- One such member on each side joins a quadcopter's body to its landing skid. It leans 29° from the vertical, with its foot outward.
- Datum: the skid's axis, measured along the member. The lower socket runs from 14 to 38 mm, the upper one from 162 to 186 mm.
- Both sockets lie in round bosses of 24 mm. They are bored to suit, and need a wall of at least 1.5 mm. The member is glued into both.
- Pins of 4 mm enter from the outer side at 22, 32.5, 171 and 181.5 mm, and reach 5 mm in from the boss's surface.
- Worst load: 500 N upward on one end of the skid, 197 mm fore or aft of the member. It may not bend permanently.
- It works outdoors and should be light. 400 a year are needed.

A load on the skid's end bends and twists the member together, so a round tube is the right section. At the mouth of the upper socket, 500 N gives 95 N m of bending and 48 N m of twist.

A tube of 20 × 1.2 mm has a section modulus of 314 mm³. Bending, thrust and twist combine to about 335 MPa. 7075-T6 yields at 503 MPa, which leaves a margin of 1.5; a 0.8 mm wall would leave less than 1.1. The 20 mm diameter also leaves almost 2 mm of metal round each socket.

The tube is sawn to 172 mm, which fills both sockets. Four 4.1 mm holes go through one wall only, for the pins. All of them lie inside the sockets, away from the most stressed section. The glue carries the twist, at about 3 MPa in each socket, and the pins back it up. Bare 7075 corrodes outdoors, so the tube is anodised after drilling.

CAD program (build123d, mm):

```python
"""Strut."""

from functools import cache
from build123d import *

STRUT_D, LEG_WALL, STRUT_FROM, STRUT_TO = 20, 1.2, 14, 186
SOCKET_D = 24
LEG_PIN = (4, 5)
LEG_PIN_CLEAR = 4.1
TEE_PINS_AT, BRACKET_PINS_AT = (22, 32.5), (171, 181.5)
UP = (Align.CENTER, Align.CENTER, Align.MIN)
DOWN = (Align.CENTER, Align.CENTER, Align.MAX)
X = Vector(1, 0, 0)


def facing(way, points):
    """A place at each point, with its z along way."""
    return [Plane(origin=p, z_dir=way).location for p in points]


def holes(places, d, depth):
    with Locations(*places):
        Cylinder(d / 2, depth, align=DOWN, mode=Mode.SUBTRACT)


def posts(places, d, height, mode=Mode.ADD):
    with Locations(*places):
        Cylinder(d / 2, height, align=UP, mode=mode)


def disc(d, z0, z1, mode=Mode.ADD):
    posts([Pos(0, 0, z0)], d, z1 - z0, mode)


TEE_PINS, BRACKET_PINS = [facing(X, [(SOCKET_D / 2, 0, z) for z in zs]) for zs in (TEE_PINS_AT, BRACKET_PINS_AT)]


@cache
def make_strut():
    with BuildPart() as strut:
        disc(STRUT_D, STRUT_FROM, STRUT_TO)
        disc(STRUT_D - 2 * LEG_WALL, STRUT_FROM, STRUT_TO, Mode.SUBTRACT)
        holes(TEE_PINS + BRACKET_PINS, LEG_PIN_CLEAR, LEG_PIN[1])
    return strut.part


result = make_strut()
```
